- Holds the ceramic front board of a furnace chamber in its steel casing, round the loading mouth.
- Datum, mm: the chamber's axis, and the sealing plane that the door's plug presses on; depths run inward from that plane.
- The front board carries a raised sealing ring, 228 square. Round it, a shoulder of 330 x 310 lies at depth 3.5.
- Casing sides: outer faces at x ±167, front edges at depth 5. Holes for 3.5 mm tapping screws at depth 14, z −109 and +135.
- The casing's top is at z +158.5.
- Nothing may come within 1 mm of the sealing plane.
- About 120 °C, hottest next to the ring; heated and cooled with every run.
- Yearly need: 400.

The frame must cover the board's shoulder, leave the ring free and reach back to the casing's sides. A flat plate with two bent flanges does all three: 1.5 mm DC01, laser-cut, bent and coated with heat-resisting powder.

The plate is 337 x 317 mm and lies directly on the shoulder. Its front face is 2 mm behind the sealing plane, so the plug meets ceramic first. The window is 230 mm square, 1 mm clear of the ring on each side. The 22 mm flanges lie outside the casing and carry two screws each.

The window's edge runs hotter than the rim and wants to grow. Six slits, 2 mm wide, give it room: one at each corner, and one in the middle of the top and bottom edges. They reach 14 mm outward, which leaves 29 mm of whole plate above and below.

The model, in CadQuery:

```python
"""Mouth frame.

The chamber's axis lies at x 0, z 345, and the sealing plane at y 20; depths run along +Y.
"""

from math import cos, radians
import cadquery as cq

T, R = 1.5, 1.5  # thickness, inner bend radius
BEND = T + R
CLEAR = 4
AXIS_Z = 345
RING = 114
FRAME_Y = 22
LINING_X, LINING_Z, LINING_PLAY = 165, 155, 0.5  # half sizes
CASE_X, ROOF_Z = LINING_X + LINING_PLAY, LINING_Z + LINING_PLAY  # inside the casing
SLIT_W, SLIT_L = 2, 14
LEG = 22  # flange height
MOUTH_SCREWS = [(FRAME_Y + 12, z) for z in (236, 480)]


def facing(y):
    """The upright plane at y, seen from the front."""
    return cq.Workplane("XZ", origin=(0, y, AXIS_Z))


x, z, edge = CASE_X + 2 * T, ROOF_Z + 2 * T, RING + 1

# sheet with a flange bent back at each side
inside = (
    cq.Workplane("XY", origin=(0, FRAME_Y + T, AXIS_Z))
    .box(2 * (x - T), LEG, 2 * z, centered=(True, False, True))
    .edges("|Z and <Y")
    .fillet(R)
)
frame = (
    cq.Workplane("XY", origin=(0, FRAME_Y, AXIS_Z))
    .box(2 * x, LEG, 2 * z, centered=(True, False, True))
    .edges("|Z and <Y")
    .fillet(BEND)
    .cut(inside)
)

# window and expansion slits
window = facing(FRAME_Y + T).rect(2 * edge, 2 * edge).extrude(T)
corner_slits = (
    facing(FRAME_Y + T)
    .polarArray(edge / cos(radians(45)), 45, 360, 4)
    .slot2D(2 * SLIT_L / cos(radians(45)), SLIT_W)
    .extrude(T)
)
middle_slits = (
    facing(FRAME_Y + T)
    .pushPoints([(0, -edge), (0, edge)])
    .slot2D(2 * SLIT_L, SLIT_W, 90)
    .extrude(T)
)
frame = frame.cut(window).cut(corner_slits).cut(middle_slits)

# screw holes through both flanges
screws = cq.Workplane("YZ").pushPoints(MOUTH_SCREWS).circle(CLEAR / 2).extrude(x + T, both=True)
frame = frame.cut(screws)

result = frame
```
